The towing eyes of our survey float need lifting, because the rope would otherwise chafe a ball float beside them.

Take as datum the top of an 8 mm stainless bracket, on the axis of an M8 bolt; x is the towing direction and y points outboard. The ball, 115 mm in radius, is centred at (132, 23, -17). The 8 mm rope runs from the eye to a knot at (362, -203, 139). The eye is a forged 316 blank with a 25 mm collar, a plain shank 10 mm across and 12 long, and its ring's centre 22.5 mm above the collar's seat.

The bolt comes up through the bracket and ends 11.4 mm above it. It holds a float and must carry none of the tow. Pull is 900 N along x. Wet service; ten pieces a year.

Height comes first. With the eye on the bracket, the rope's line would pass 108 mm from the ball's centre, inside its 115 mm radius. A 38 mm post raises that to 128 mm, leaving about 9 mm between rope and ball.

The post is turned from 316 bar, which welds to both bracket and eye. It is welded all round at the foot, so the tow goes into the bracket and not the bolt. The foot is 20 mm across. The head flares to 25 mm to match the eye's collar, which gives that weld an even edge.

An M8 thread 16 mm deep takes the bolt from below. A 10.2 mm seat 13 mm deep takes the shank from above. The tapping bore joins them, so no air is trapped while welding.

At the foot, 900 N x 60.5 mm over 765 mm³ gives 71 MPa, against a yield of 205.

CAD program (CadQuery, mm):

```python
"""Eye post. Lifts a towing eye clear of the ball. It is welded to its bracket all round with a 3.5 fillet, and the eye's collar to its head,
so the corner's outer float bolt, which enters it from below, carries none of the tow."""

import cadquery as cq

POST_D, POST_H = 20, 38
POST_HEAD, POST_FLARE = 4, 5  # the head is as wide as the eye's collar
POST_THREAD, POST_SEAT = 16, (10.2, 13)  # M8 below, and the hole for the eye's shank above
TOW_EYE = dict(d=10, shank=12, collar_d=25, collar_h=8, outside=45, inside=25, height=45)  # a forged blank with a plain shank, for welding

foot_r, head_r, neck = POST_D / 2, TOW_EYE["collar_d"] / 2, POST_H - POST_HEAD
post = (
    cq.Workplane("XZ")
    .polyline([(0, 0), (foot_r - 0.5, 0), (foot_r, 0.5), (foot_r, neck - POST_FLARE), (head_r, neck), (head_r, POST_H), (0, POST_H)])
    .close()
    .revolve(360, (0, 0, 0), (0, 1, 0))
    .faces(">Z").workplane()
    .cboreHole(6.8, POST_SEAT[0], POST_SEAT[1])
    .faces("<Z").workplane()
    .hole(8, POST_THREAD)  # M8
)

result = post
```
